A robot's body rests on rubber-like buffers, and four of them need a seat. One seat design must serve two places.

Datum: the middle of the face that the buffer sits on.

- Buffer: 32 mm across, with a central M8 stud 10 mm long.
- First place: between the two steel side plates of a castor arm, whose inner faces are 38.5 mm apart. The seat joins both for good.
- Second place: upside down under a pair of 3 mm frame lugs, 33 mm between centres. It is fixed to their lower edges, which can be cut to suit its thickness.

The buffer presses with up to 700 N and hardly pulls. Splashed floor water reaches the part. The robot has six, as its four castor arms are built alike and two of them go without a buffer; plan for 1,200 a year.

The side plates fix one width at 38.5 mm. I make the other the same: a square can't be fitted the wrong way round, and it leaves 3 mm round the 32 mm buffer. It is laser-cut from S355, which welds readily to the arm. Bare, it would rust in the splashed water, so it is painted with the arm or the frame after welding, with the thread plugged.

Thickness follows from bending and from the thread. Taken as a point load in mid-span, 700 N × 38.5 / 4 gives 6.7 N m. Across the hole, (38.5 − 8) × 6² / 6 = 183 mm³ carries that at 37 MPa.

6 mm also gives nearly five turns of M8, enough for a stud that only keeps the buffer in place. The hole is tapped right through, so the 10 mm stud can stand out 4 mm behind and either face can be the seat.

The model, in build123d:

```python
"""Stop plate."""

from build123d import *

STOP_PLATE = (38.5, 6)
CUT = Mode.SUBTRACT


def rod(d, z0, z1, at=((0, 0),), mode=Mode.ADD):
    with Locations(*[(x, y, (z0 + z1) / 2) for x, y in at]):
        Cylinder(d / 2, abs(z1 - z0), mode=mode)


def bore(d, z0, z1, at=((0, 0),)):
    rod(d, z0, z1, at, CUT)


def block(w, l, z0, z1, at=((0, 0),), mode=Mode.ADD):
    with Locations(*[(x, y, (z0 + z1) / 2) for x, y in at]):
        Box(w, l, abs(z1 - z0), mode=mode)


w, t = STOP_PLATE
with BuildPart() as plate:
    block(w, w, -t, 0)
    bore(8, -t, 0)

result = plate.part
```
